- Takes power from a pool robot's track wheel and turns its cleaning brush; it also carries that end of the brush.
- Datum: a plane 1 mm outboard of the bush's flange, x = 0, outboard positive; mm.
- Track wheel: ring gear of 68 teeth, module 1.5, 20 degrees, from x = -0.5 to 13, its axis 31.5 from the brush's.
- Plain bush in the frame: bore 14, flange 22, from x = -13 to -1.
- Brush shaft: hexagon, 8 across flats, ending at x = 6, with an M4 thread for a screw and a 12 mm washer.
- The brush's core slides loosely on that shaft. Its end lies at x = -33.5 and must be kept from wandering.
- Speed 67 rpm. Torque 0.4 N m running, 2.1 N m if the brush jams.
- Sandy, chlorinated water. 20,000 a year.

Gear, bearing journal and stop for the core sit on one axis, so a single acetal moulding does all three and runs in the bush without grease.

I choose 26 teeth, a pitch radius of 19.5 mm, which matches the 31.5 mm between axes: (68 - 26) x 1.5 / 2. They are 10.5 mm wide. A jam puts 2.1 / 0.0195 = 108 N on them, or about 20 MPa at a form factor of 0.35.

A sleeve runs in the 14 mm bush and on to x = -33, which leaves the core 0.5 mm. It measures 13.84 mm at the gear and, with its draft, 13.56 mm at the bush's inner end. The play there is 0.44 mm, so the bush carries the load mostly at its outboard end until it wears in. Only 7 mm of the bore is hexagonal; the rest is round and clears the shaft's corners. This keeps the close fit short, where the core pin can hold its size.

The socket ends flush with the shaft, so the washer holds the gear on. A ring-shaped hollow over a 2.5 mm web keeps the plastic thin between hub and teeth.

The model, in build123d:

```python
"""Brush gear. Its z is the brief's x, from the same datum; BRUSH_GEAR_X and BRUSH_END are measured from the robot's middle."""

import math
from build123d import *

CUT = Mode.SUBTRACT
UP = (0, 0, 1)
DOWN = (0, 0, -1)
FROM_FRONT = Plane.XZ
WALL = 2.5
DRAFT = 1
FINE = 0.6
LEAN = math.tan(math.radians(FINE))
CORNER_R = WALL / 2
GAP = 0.5
BOSS = 7
MODULE, BACKLASH, GEAR_W = 1.5, 0.12, 12
GEAR_TEETH = 26
BRUSH_GEAR_X = 185.5
BRUSH_GEAR_W = 10.5
CORE_L = 304
HEX = 8
JOURNAL = 14
BRUSH_END = 191.5


def tan(degrees):
    return math.tan(math.radians(degrees))


def turned(profile, at=(0, 0, 0), way=UP, radii=None):
    """A body of revolution from (radius, height) corners, which may be rounded, standing at a point along a direction."""
    section = FROM_FRONT * outline(profile, r=radii) if radii else Face(Wire.make_polygon([(r, 0, h) for r, h in profile]))
    return Solid.revolve(section, 360, Axis.Z).moved(Plane(origin=at, z_dir=way).location)


def rod(at, way, length, d, d_end=None):
    return turned([(0, 0), (d / 2, 0), ((d_end or d) / 2, length), (0, length)], at, way)


def post(tip, way, length, d=BOSS):
    """A drafted boss or core pin, from its tip toward its root."""
    return rod(tip, way, length, d, d + 2 * LEAN * length)


def outline(corners, grow=0, r=0):
    """A flat face through corners, grown outward, with corners of one radius or each its own."""
    area = sum(a[0] * b[1] - b[0] * a[1] for a, b in zip(corners, [*corners[1:], corners[0]]))
    moved, radii, edges = [], [], []
    for k, here in enumerate(corners):
        a, b = (Vector(here) - Vector(corners[k - 1])).normalized(), (Vector(corners[(k + 1) % len(corners)]) - Vector(here)).normalized()
        out = (a + b).cross(Vector(0, 0, math.copysign(1, area))) / (1 + a.dot(b))
        radius = r[k] if isinstance(r, (list, tuple)) else r
        radius = max(radius + math.copysign(1, a.cross(b).Z * area) * grow, 0.3) if radius else 0
        corner, half = Vector(here) + out * grow, math.radians(a.get_angle(b)) / 2
        reach = radius * math.tan(half)
        moved.append((corner - a * reach, corner + (b - a).normalized() * radius * (1 / math.cos(half) - 1), corner + b * reach))
        radii.append(radius)
    for k, (arc, radius) in enumerate(zip(moved, radii)):
        edges += [Edge.make_three_point_arc(*arc)] if radius else []
        edges.append(Edge.make_line(arc[2], moved[(k + 1) % len(moved)][0]))
    return Face(Wire(edges))


def prism(corners, start, end, r=0, grow=0, draft=0, on=Plane.XY, true_at=None):
    """An outline carried from start to end along a plane's normal. It narrows toward the end by the draft, and has its given size at the start or at true_at."""
    grow += 0 if true_at is None else abs(true_at - start) * tan(draft)
    first = on.offset(start) * outline(corners, grow, r)
    if not draft:
        return Solid.extrude(first, on.z_dir * (end - start))
    last = on.offset(end) * outline(corners, grow - abs(end - start) * tan(draft), r)
    return Solid.make_loft([first.outer_wire(), last.outer_wire()], ruled=True)


def gear_wire(teeth, z, grow, ring):
    """Involute teeth, one on +x; for a ring gear, the shape of its tooth gaps."""
    r, pressure = MODULE * teeth / 2, math.radians(20)
    base, thick = r * math.cos(pressure), math.pi * MODULE / 2 + (BACKLASH if ring else -BACKLASH)
    low, high = r - MODULE * (0.95 if ring else 1.25) + grow, r + MODULE * (1.25 if ring else 1) + grow

    def half(radius):
        roll = math.acos(min(base / radius, 1))
        return thick / 2 / r + grow / base + math.tan(pressure) - pressure - math.tan(roll) + roll

    def at(radius, angle):
        return Vector(radius * math.cos(angle), radius * math.sin(angle), z)

    foot, top, step, edges = low + (0.03 if ring else 0.4), high - (0.15 if ring else 0.02), 2 * math.pi / teeth, []
    radii = [foot + (top - foot) * k / 5 for k in range(6)]
    for middle in (k * step for k in range(teeth)):
        rising, falling = ([at(radius, middle + s * half(radius)) for radius in radii[::-s]] for s in (-1, 1))
        edges += [Edge.make_spline(rising), Edge.make_three_point_arc(rising[-1], at(high, middle), falling[0]), Edge.make_spline(falling)]
        edges.append(Edge.make_three_point_arc(falling[-1], at(low, middle + step / 2), at(foot, middle + step - half(foot))))
    return Wire(edges)


def gear(teeth, root, tip, ring=False):
    """Teeth from z = root, where they are full size, drafted toward z = tip."""
    fall = abs(tip - root) * LEAN
    return Solid.make_loft([gear_wire(teeth, root, 0, ring), gear_wire(teeth, tip, fall if ring else -fall, ring)], ruled=True)


def ring_room(inner, outer, floor, mouth, r=CORNER_R):
    """A ring-shaped room between two walls, with round corners at its floor."""
    lean = abs(mouth - floor) * tan(DRAFT)
    return turned([(inner + lean, floor), (outer - lean, floor), (outer, mouth), (inner, mouth)], radii=(r, r, 0, 0))


def gear_room(teeth, hub_d, floor, mouth, r=0):
    """The ring-shaped room between a gear's hub and its rim."""
    return ring_room(hub_d / 2, MODULE * (teeth / 2 - 1.25) - 2.2, floor, mouth, r)


BRUSH_FACE, JOURNAL_L = BRUSH_END - BRUSH_GEAR_X, BRUSH_GEAR_X - CORE_L / 2 - GAP


def brush_journal():
    """The sleeve on the brush's hexagon shaft that runs in the frame's bush and keeps the core in its place."""
    r = JOURNAL / 2 - 0.08
    return turned([(0, -JOURNAL_L), (r - 0.6, -JOURNAL_L), (r - JOURNAL_L * LEAN, 0.5 - JOURNAL_L), (r, 0), (0, 0)])


def brush_socket():
    r = HEX / math.sqrt(3)
    corners = [(r * math.cos(k * math.pi / 3), r * math.sin(k * math.pi / 3)) for k in range(6)]
    return [prism(corners, BRUSH_FACE, -1, grow=-0.03, draft=-FINE), post((0, 0, -1), DOWN, JOURNAL_L - 1, 9.6)]


with BuildPart() as wheel:
    add([gear(GEAR_TEETH, 0, BRUSH_GEAR_W), brush_journal()])
    add([gear_room(GEAR_TEETH, JOURNAL, WALL, BRUSH_GEAR_W), post((0, 0, BRUSH_FACE), UP, GEAR_W, 20), *brush_socket()], mode=CUT)

result = wheel.part
```
